This part catches the filtrate of a spun laboratory filter and then stores it, up to 50 mL, visible and readable from 2.5 to 45 mL. Heights run from its tip: it sits in 30.2 mm rotor holes, 29.3 ± 0.3 mm across below the neck with a 15 mm cone; a screw cap engages a two-start 32.5 x 2.5 mm thread from 104.3 to 112.8 mm (30.8 mm inside its crests), and stops on a flat rim at 114 mm, its 28.5 mm plug reaching 2 mm inside and needing 0.1 mm of squeeze a side. At 2,500 x g a filter cup hangs on the rim by a 30.4 mm flange with 760 N, and the cap's clamp adds 76 N; the cup is 28.2 mm across at the rim, 27.4 mm at 110 mm and 26.5 mm at its foot, at 56.5 mm, below which 25 mL must fit. We need 500,000 a year, for 4 to 50 °C and ethanol wipes.

The contents must be seen and the wall mustn't crack in a spin, so I take clear medical polypropylene, injection moulded from a gate at the tip.

The outside is fixed, so a thin wall buys volume: 0.8 mm, with 0.5° of draft inside and out. With its own weight the tube carries about 1,000 N at the top of the cone, on 68 mm², or 15 MPa. Below the cup's foot, 25 mL then stands about 2 mm clear.

The bore opens from 27.8 to 28.6 mm over the last 4 mm. That taper leads the cup in, leaves it 0.2 mm a side, and wedges the plug by about 0.1 mm. The rim is 30.1 mm outside, so it clears the cap's thread and gives the flange 69 mm² to bear on, at 12 MPa with the cap's clamp.

Each volume mark is a pair of raised ticks, with room for a figure still to be engraved. At 0.1 mm high they strip from the cavity without slides.

CAD program (CadQuery, mm):

```python
"""Tube."""

from math import degrees, pi, radians, tan
import cadquery as cq

DRAFT = 0.5
LEAN = tan(radians(DRAFT))
ROOT_R = 0.3  # in loaded inside corners
CAPPED_L, TUBE_D, CONE_L = 115, 29.3, 15
TIP_D, CONE_BLEND = 7, 2
TUBE_WALL, TIP_WALL, CAP_TOP = 0.8, 1, 1
NECK_L, RIM_D, RIM_LAND = 11, 30.1, 1.2
MOUTH_D, FLARE_L = 28.6, 4  # the mouth's taper leads the insert in and is the seat of the cap's plug
THREAD_D = 32.5
THREAD_L = 8.5
MARKS_ML = (2.5, 5, 7.5, 10, 15, 20, 25, 30, 35, 40, 45)
TICK_L, TICK_W, TICK_H, TICK_GAP = 3.2, 0.4, 0.1, 7.4
TUBE_L = CAPPED_L - CAP_TOP
NECK_Z = TUBE_L - NECK_L
THREAD_TOP = TUBE_L - RIM_LAND


def tube_r(z):
    """Outside radius of the tube at height z."""
    if z < CONE_L:
        return TIP_D / 2 + (tube_r(CONE_L) - TIP_D / 2) * z / CONE_L
    return TUBE_D / 2 - (NECK_Z - z) * LEAN


TUBE_BORE = [(tube_r(TIP_WALL) - TIP_WALL, TIP_WALL), (tube_r(CONE_L) - TUBE_WALL, CONE_L + TUBE_WALL / 4),
             (tube_r(TUBE_L - FLARE_L) - TUBE_WALL, TUBE_L - FLARE_L), (MOUTH_D / 2, TUBE_L)]


def level(ml):
    """Height at which the upright tube holds ml, from the frustums of its bore."""
    left = ml * 1000
    for (r0, z0), (r1, z1) in zip(TUBE_BORE, TUBE_BORE[1:]):
        flare = (r1 - r0) / (z1 - z0)
        r = (r0**3 + 3 * flare * left / pi) ** (1 / 3)
        if r <= r1:
            return z0 + (r - r0) / flare
        left -= pi * (r1**3 - r0**3) / (3 * flare)


def corner(r, z):
    return cq.selectors.NearestToPointSelector((r, z, 0))


wall = cq.Sketch().polygon([
    (0, 0), (TIP_D / 2, 0), (tube_r(CONE_L), CONE_L), (TUBE_D / 2, NECK_Z),
    (THREAD_D / 2, THREAD_TOP - THREAD_L), (THREAD_D / 2, THREAD_TOP),
    (RIM_D / 2, THREAD_TOP), (RIM_D / 2, TUBE_L), *TUBE_BORE[::-1], (0, TIP_WALL), (0, 0),
])
for (r, z), blend in (
    ((TIP_D / 2, 0), CONE_BLEND),
    ((tube_r(CONE_L), CONE_L), CONE_BLEND),
    (TUBE_BORE[0], CONE_BLEND - TUBE_WALL),
    (TUBE_BORE[1], CONE_BLEND - TUBE_WALL),
    ((RIM_D / 2, THREAD_TOP), ROOT_R),
):
    wall = wall.vertices(corner(r, z)).fillet(blend).reset()

tube = cq.Workplane("XZ").placeSketch(wall).revolve(360, (0, 0, 0), (0, 1, 0))

# scale: a pair of V ticks at each mark, engraved in the mould, so that they don't notch the wall
for ml in MARKS_ML:
    z = level(ml)
    gap, arc = (degrees(length / tube_r(z)) for length in (TICK_GAP, TICK_L))
    for start in (gap / 2, -gap / 2 - arc):
        tick = (
            cq.Workplane("XZ")
            .polyline([(tube_r(z) + TICK_H, z), *((tube_r(h) - TICK_H, h) for h in (z + TICK_W, z - TICK_W))])
            .close()
            .revolve(arc, (0, 0, 0), (0, 1, 0))
            .rotate((0, 0, 0), (0, 0, 1), start)
        )
        tube = tube.union(tick)

result = tube
```
